Paint must not creep back along the needle of a spray gun. A PTFE ring, 3 mm long, sits round the 3 mm needle in a plain 7 mm bore, and your part squeezes it. Take the ring's rear face as datum. From there an M8×1 thread runs back 8 mm to the rear face of the aluminium head. The needle slides up to 3.6 mm through the part at each pull. Behind it, the trigger can swing to within 14 mm of the datum. The owner has to tighten it as the PTFE wears, with a small spanner from below while holding the trigger back. Paint pressure is only 0.02 bar, but thinner will reach it. We need 50,000 a year.

The main demand is that it can follow the PTFE as it wears. A plain nose, 6.7 mm in diameter and 2.5 mm long, enters the 7 mm bore and pushes the ring without the thread touching it. The hexagon starts 11 mm from the datum, 3 mm behind the head's face, so the screw can go in by the full length of the nose.

The hexagon is 9 mm across flats and 2.5 mm long, enough for a thin spanner. The whole screw is 13.5 mm long, which keeps it just clear of the trigger.

It is turned from brass hexagon bar and nickel plated; neither thinner nor the sliding needle harms it. The 3.2 mm bore leaves the needle free, so the packing alone grips it. A relief behind the thread gives the tool a run-out.

The model, in FreeCAD:

```python
"""Packing screw."""

from math import cos, radians, sin

import FreeCAD as App
import Part
from FreeCAD import Vector

PACKING_THREAD = (8, 1)
GUIDE_D = 3.2


def relief(thread):
    return round(thread[0] - 1.5 * thread[1] - 0.1, 1)


def corners(af):
    """Across a hexagon's corners, once they are skimmed."""
    return round(af / cos(radians(30)) - 0.2, 1)


def undercut(thread, start, end):
    """A thread's relief: (diameter, start, end)."""
    return relief(thread), start, end


def step(d, start, end):
    """A plain length of a profile."""
    return [(d, start), (d, end)]


PACKING_HEX = 9
PACKING_NOSE = 2.5
PACKING_RELIEF = undercut(PACKING_THREAD, 9.4, 11)
PACKING_SCREW = [*step(6.7, 0, PACKING_NOSE), *step(PACKING_THREAD[0], PACKING_NOSE + 0.65, PACKING_RELIEF[1]), *step(*PACKING_RELIEF),
                 *step(corners(PACKING_HEX), PACKING_RELIEF[2], 13), (PACKING_HEX - 0.4, 13.5)]


def turned(profile):
    """A solid of revolution about z."""
    points = [(0, profile[0][1]), *[(d / 2, z) for d, z in profile], (0, profile[-1][1])]
    wire = Part.makePolygon([Vector(0, r, z) for r, z in points + points[:1]])
    return Part.Face(wire).revolve(Vector(0, 0, 0), Vector(0, 0, 1), 360)


def hex_bar(af):
    r = af / cos(radians(30)) / 2
    points = [Vector(r * cos(radians(a)), r * sin(radians(a)), -60) for a in range(0, 360, 60)]
    return Part.Face(Part.makePolygon(points + points[:1])).extrude(Vector(0, 0, 120))


guide = Part.makeCylinder(GUIDE_D / 2, 120, Vector(0, 0, -60))
result = turned(PACKING_SCREW).common(hex_bar(PACKING_HEX)).cut(guide)
Part.show(result)
```
